- Holds a small pressure regulator in front of a valve block.
- Datum: the regulator's axis, z = 0 at the shoulder under its neck, z up toward its knob; mm.
- Regulator: neck 18 across, threaded to z = 8, with a panel nut 24 across flats and 4.5 high. The knob above is 17.8 across. The body hangs below z = 0.
- Valve block: flat vertical face at y = 25, with two M3 threads at x = ±14, z = 10. The screws go in from the regulator's side.
- Load: regulator, gauge and switch, about 0.2 kg, and a hand that presses the knob with 50 N.
- Indoors.
- Quantity: 300 a year.

The regulator hangs from its neck and the screws enter a wall, so the bracket is a foot with an upstand, bent once from 2 mm DC01. Sheet and nut together take 6.5 mm of the 8 mm neck. A hand pressing with 50 N bends the 40 mm wide root with 50 × 23 = 1,150 N mm, or 43 MPa, which mild sheet bears.

The neck goes through an 18.5 mm hole. The foot ends 15 mm in front of the axis and narrows toward that end, with rounded corners where hands reach for the knob. Even there 5.7 mm of metal remain round the hole.

The upstand is 15 mm high, enough to surround the 3.4 mm screw holes at z = 10. A driver reaches both screws past the knob. The inside bend radius equals the sheet's thickness. Paint protects the cut edges.

The part in CadQuery (millimetres):

```python
"""Regulator bracket. 0 on the regulator's axis, under the foot."""

import cadquery as cq

CLEAR = {2: 2.4, 2.5: 2.7, 3: 3.4, 4: 4.5, 5: 5.5, 6: 6.6}
PROP_T = 55
REG_AT = (-73.5, -80, 109)
REG_BRACKET_W = 40
REG_BRACKET_T = 2
REG_BRACKET_H = 15
REG_NECK_D = 18
REG_SCREW_X = 14
REG_SCREW_Z = 10
REG_WALL, REG_FOOT_R, REG_HOLE_D = -PROP_T - REG_AT[1], 15, REG_NECK_D + 0.5


def regulator_foot(end):
    return (
        cq.Workplane("XY")
        .polyline([(-REG_BRACKET_W / 2, end), (-REG_BRACKET_W / 2, REG_FOOT_R), (-REG_FOOT_R + 2, -REG_FOOT_R), (REG_FOOT_R - 2, -REG_FOOT_R),
                   (REG_BRACKET_W / 2, REG_FOOT_R), (REG_BRACKET_W / 2, end)])
        .close()
        .extrude(REG_BRACKET_H)
        .edges("|Z").edges("<Y").fillet(12)
    )


t = REG_BRACKET_T
result = (
    cq.Workplane("YZ")
    .polyline([(-REG_FOOT_R, 0), (REG_WALL, 0), (REG_WALL, REG_BRACKET_H), (REG_WALL - t, REG_BRACKET_H), (REG_WALL - t, t),
               (-REG_FOOT_R, t)])
    .close()
    .extrude(REG_BRACKET_W / 2, both=True)
    .edges("|X").edges(cq.selectors.NearestToPointSelector((0, REG_WALL, 0))).fillet(2 * t)
    .edges("|X").edges(cq.selectors.NearestToPointSelector((0, REG_WALL - t, t))).fillet(t)
    .intersect(regulator_foot(REG_WALL))
    .faces("<Z").workplane(origin=(0, 0, 0))
    .hole(REG_HOLE_D)
    .faces(">Y").workplane(origin=(0, REG_WALL, REG_SCREW_Z))
    .pushPoints([(REG_SCREW_X, 0), (-REG_SCREW_X, 0)])
    .hole(CLEAR[3])
)
```
